- Holds one end of the fixed shaft on which a pallet truck's rocker turns.
- Datum: the shaft's axis; x forward, z up, y outward from the truck's centreline.
- Shaft: 25 diameter, ends at y = 294. The rocker's bush flange reaches y = 273.5.
- Load: 32 kN, mostly rearward, partly down.
- Ahead: a back plate at x = 37.
- Below: a cross member with its top at z = −45, which ends at x = −72.
- Above: the frame's leg, sloping at 48°; its inside is at z = 26.3 where y = 287.2.
- A push rod's clevis moves underneath, ahead of the cross member, and reaches z = −34.
- Both shaft seats must line up once the frame is complete.
- 6,000 a year, two per truck.

A rearward pull of 32 kN wants a short path into the back plate, so the lug is an upright plate whose front edge meets it along 55 mm. I take 12.7 mm S355, laser cut and welded. Bearing pressure from the shaft is 32,000/(25 × 12.7) = 101 MPa, and the section through the bore carries 83 MPa.

The lug starts at y = 274.5, 1 mm clear of the bush flange. Its top touches the sloping leg at the outer face. A foot 17 mm long at the rear stands on the cross member. Ahead of it the lower edge steps up to z = −29, which clears the clevis by 5 mm.

The bore is reamed to 25 mm after welding, because weld shrinkage would otherwise put the two seats out of line.

The part in CadQuery (millimetres):

```python
"""Shaft lug, drawn about the shaft's axis. Here y = 0 is the middle of the plate's thickness, 280.85 out from the truck's centreline."""

from math import atan2, tan
import cadquery as cq

PLATE_6 = 6.35
PLATE_13 = 12.7
SPREAD = 685
HEEL_REAR = 65
HEEL_FRONT = 215
HEAD_TOP = 327
HEAD_HALF = 50
CROSS_TOP = -14
CRANK_SLOT_X = 106
CREASE, SHOULDER = (SPREAD / 2 - PLATE_6, 3), (HEAD_HALF, HEAD_TOP - PLATE_6)  # inside corners of a leg
LEG_SLOPE = atan2(SHOULDER[1] - CREASE[1], CREASE[0] - SHOULDER[0])
SHAFT_X = 178
SHAFT_Z = 31
SHAFT_D = 25
LUG_Y = 274.5

top = CREASE[1] + (CREASE[0] - LUG_Y - PLATE_13) * tan(LEG_SLOPE) - SHAFT_Z
rear, step, front, low, over = HEEL_REAR + 20 - SHAFT_X, CRANK_SLOT_X - 4 - SHAFT_X, HEEL_FRONT - SHAFT_X, CROSS_TOP - SHAFT_Z, 2 - SHAFT_Z

result = (
    cq.Workplane("XZ")
    .polyline([(rear, low), (step, low), (step + 19, over), (front, over), (front, top), (rear + 55, top), (rear, low + 10)])
    .close()
    .extrude(PLATE_13 / 2, both=True)
    .edges(cq.selectors.NearestToPointSelector((rear + 55, 0, top)))
    .fillet(10)
    .faces("<Y")
    .workplane(origin=(0, 0, 0))
    .hole(SHAFT_D)
)
```
